Quarter-turn latches hold a service door and a refuse drawer shut on an outdoor machine. We buy the latch with its knob and need our own tongue for its inner end.

- The latch ends in a 7 mm square, 3.8 long, with an M5 screw in its end that clamps the tongue.
- Shut, the tongue lies behind the edge of a 4 mm steel plate, in a slot 10 wide and 64 long. The latch draws it 4 outward, toward that edge, as it shuts. The plate's near face is 20 from the latch's axis at the door and 26 at the drawer. One tongue must serve both, and must pass right across the plate.
- Turned by 90 degrees, it must be clear of the plate.
- Pull on the tongue: about 200 N, up to 28 from the axis.
- It slides on the plate at each use, in wet and dust.
- 600 a year.

The drawer's plate ends 26 + 4 = 30 from the axis, so a reach of 33 crosses it fully, and crosses the door's with more to spare. Round the axis the tongue has a radius of 12. Turned by a quarter, that leaves 8 to the door's plate, the nearer of the two.

It is cut from 4 mm S235. The square on the latch is 3.8 long, so the M5 screw clamps the tongue before it bottoms on the square. The weakest place is beside the square hole: 200 N × 28 = 5.6 N m on a section 16.75 wide and 4 thick gives about 125 MPa, half of yield.

The hole is 7.25 square, to slip over the 7 mm end. From the hub the outline tapers to a 6 mm tip radius. The taper lies in the tongue's own plane and doesn't lead it behind the plate; the latch's draw does, as the tongue starts its turn 4 deeper than it ends. Thickness and draw take 4 + 4 = 8 of the slot's 10. Tumbling takes the laser's burr off the sliding edges, and zinc keeps the rust away.

The model, in CadQuery:

```python
"""Latch cam."""

import math
import cadquery as cq

PLATE = 4
CAM_REACH = 33


def sin(a):
    return math.sin(math.radians(a))


def cos(a):
    return math.cos(math.radians(a))


# direction from each circle's centre to its upper tangent point
tangent = 180 - math.degrees(math.acos((12 - 6) / (CAM_REACH - 6)))

result = (
    cq.Workplane("XY")
    .moveTo(12 * cos(tangent), -12 * sin(tangent))
    .threePointArc((12, 0), (12 * cos(tangent), 12 * sin(tangent)))
    .lineTo(6 - CAM_REACH + 6 * cos(tangent), 6 * sin(tangent))
    .threePointArc((-CAM_REACH, 0), (6 - CAM_REACH + 6 * cos(tangent), -6 * sin(tangent)))
    .close()
    .moveTo(0, 0)
    .rect(7.25, 7.25)
    .extrude(PLATE)
)
```
